Staff read a valve's position on this lid, which closes a plastic switch box. Measured from the shaft's axis, the box's rim is a half round of 50 mm radius toward −x; toward +x it widens to 110 mm and ends at 78 mm, with a notch about 36 mm wide and 7 mm deep in that end. Posts for M3 screws stand at (±31, ±31) mm, and posts for 2.9 mm tapping screws at (−19, 39.5) and (47, −33) mm. A 28 mm knob on the shaft rises 3 mm above the rim and carries a pointer ridge; it turns 125°, centred on −x. Below the rim the knob widens to 30 mm and must not lift out. The place is indoors at up to 80 °C, and the scale has to outlast wiping. 600 lids a year.

A scale that is moulded in cannot be wiped off, so the lid is a flat PC-ABS moulding with its marks sunk into the top.

- **Plate:** 3 mm thick, which brings its top level with the knob. It follows the rim's outline, with a 1 mm chamfer round the top edge.
- **Knob hole:** 28.6 mm, so the 28 mm knob turns with 0.3 mm all round while its 30 mm shoulder stays underneath.
- **Scale:** a half ring from 16 to 30 mm radius, 0.4 mm deep, on the −x side. Nine marks of 8 x 1 mm spread over the 125° of travel and go 0.4 mm deeper.
- **Screws:** the four M3 holes are countersunk, so their heads lie flush. The two tapping screws have 6 mm counterbores, 1.5 mm deep; these hold the lid on the box by themselves.

Two sunk rings and a dot decorate the +x side. All marks face up, so the tool needs no slides.

The nine marks are all alike, so by themselves they can't tell staff which end of the travel is open. The pointer stands at the +y end with the valve open and at the −y end with it shut. So OPEN is centred at (−16, 32) mm and SHUT at (−16, −32) mm, in letters 4 mm high with 0.7 mm strokes, sunk 0.4 mm. They fit between the scale and the screws, 1.4 mm clear of the scale and 2.5 mm clear of the nearest screw's counterbore.

CAD program (FreeCAD, mm):

```python
"""Indicator lid."""

import FreeCAD as App
import Part
from FreeCAD import Vector

SWING = 125
BOX_R, BOX_W, BOX_STEP, BOX_END = 50, 110, 12, 78
NOTCH_W, NOTCH_DEPTH = 36, 7
LID_T = 3
LID_EDGE = 1
KNOB_R, SCALE_R = 14, (16, 30)
BOX_SCREWS = [(x, y) for x in (-31, 31) for y in (-31, 31)]
LID_SCREWS = [(-19, 39.5), (47, -33)]
WORDS = [("OPEN", -16, 32), ("SHUT", -16, -32)]  # beside the pointer's two ends of travel
LETTER_W, LETTER_H, LETTER_PITCH, STROKE_W = 2.6, 4, 3.5, 0.7
# strokes (x0, y0, x1, y1) on a grid of 2 x 2, each from its left end or its foot
LETTERS = {
    "O": [(0, 0, 0, 2), (2, 0, 2, 2), (0, 0, 2, 0), (0, 2, 2, 2)],
    "P": [(0, 0, 0, 2), (2, 1, 2, 2), (0, 1, 2, 1), (0, 2, 2, 2)],
    "E": [(0, 0, 0, 2), (0, 0, 2, 0), (0, 1, 2, 1), (0, 2, 2, 2)],
    "N": [(0, 0, 0, 2), (2, 0, 2, 2), (2, 0, 0, 2)],
    "S": [(2, 0, 2, 1), (0, 1, 0, 2), (0, 0, 2, 0), (0, 1, 2, 1), (0, 2, 2, 2)],
    "H": [(0, 0, 0, 2), (2, 0, 2, 2), (0, 1, 2, 1)],
    "U": [(0, 0, 0, 2), (2, 0, 2, 2), (0, 0, 2, 0)],
    "T": [(1, 0, 1, 2), (0, 2, 2, 2)],
}
Z = Vector(0, 0, 1)


def box_outline():
    side = [(0, BOX_R), (BOX_STEP - 4, BOX_R), (BOX_STEP + 1, BOX_W / 2), (BOX_END, BOX_W / 2), (BOX_END, NOTCH_W / 2 + 2),
            (BOX_END - NOTCH_DEPTH, NOTCH_W / 2 - 2)]
    points = [Vector(x, -y, 0) for x, y in side] + [Vector(x, y, 0) for x, y in reversed(side)]
    arc = Part.Arc(Vector(0, BOX_R, 0), Vector(-BOX_R, 0, 0), Vector(0, -BOX_R, 0))
    return Part.Face(Part.Wire(Part.makePolygon(points).Edges + [arc.toShape()]))


def letter_stroke(corner, x0, y0, x1, y1):
    """One stroke of the letter whose lower left corner is given."""
    dx, dy = (LETTER_W - STROKE_W) / 2, (LETTER_H - STROKE_W) / 2
    a, b = corner + Vector(x0 * dx, y0 * dy, 0), corner + Vector(x1 * dx, y1 * dy, 0)
    right, up = Vector(STROKE_W, 0, 0), Vector(0, STROKE_W, 0)
    if y0 == y1:
        points = [a, b + right, b + right + up, a + up, a]
    else:
        points = [a, a + right, b + right + up, b + up, a]
    return Part.Face(Part.makePolygon(points)).extrude(Vector(0, 0, 0.4))


lid = box_outline().extrude(Vector(0, 0, LID_T))
corners = [e for e in lid.Edges
           if abs(e.CenterOfMass.z - LID_T / 2) < 0.01 and e.CenterOfMass.x > 1]
lid = lid.makeFillet(4, corners)
lid = lid.makeChamfer(LID_EDGE, [e for e in lid.Edges if e.CenterOfMass.z > LID_T - 0.01])

holes = [Part.makeCylinder(KNOB_R + 0.3, LID_T)]
for x, y in BOX_SCREWS:
    sink = 3.36 - 1.7  # 90 degree countersink
    holes.append(Part.makeCylinder(1.7, LID_T, Vector(x, y, 0)))
    holes.append(Part.makeCone(1.7, 3.36, sink, Vector(x, y, LID_T - sink)))
for x, y in LID_SCREWS:
    holes.append(Part.makeCylinder(1.6, LID_T, Vector(x, y, 0)))
    holes.append(Part.makeCylinder(3, 1.5, Vector(x, y, LID_T - 1.5)))
for hole in holes:
    lid = lid.cut(hole)

# the scale's field, and two rings beside it
floor = Vector(0, 0, LID_T - 0.4)
field = Part.makeCylinder(SCALE_R[1], 0.4, floor, Z, 180).cut(Part.makeCylinder(SCALE_R[0], 0.4, floor))
lid = lid.cut(field.rotated(Vector(0, 0, 0), Z, 90))
center = floor + Vector(35, 0, 0)
for r in (19, 10):
    lid = lid.cut(Part.makeCylinder(r, 0.4, center).cut(Part.makeCylinder(r - 1, 0.4, center)))
lid = lid.cut(Part.makeCylinder(2, 0.4, center))

tick = Part.makeBox(8, 1, 0.8, Vector(SCALE_R[0] + 6 - 4, -0.5, LID_T - 0.8))
for i in range(9):
    lid = lid.cut(tick.rotated(Vector(0, 0, 0), Z, 180 - SWING / 2 + i * SWING / 8))

# the words that tell the two ends apart
for word, x, y in WORDS:
    for i, letter in enumerate(word):
        corner = Vector(x + (i - 1.5) * LETTER_PITCH - LETTER_W / 2, y - LETTER_H / 2, LID_T - 0.4)
        for stroke in LETTERS[letter]:
            lid = lid.cut(letter_stroke(corner, *stroke))

result = lid.removeSplitter()
Part.show(result)
```
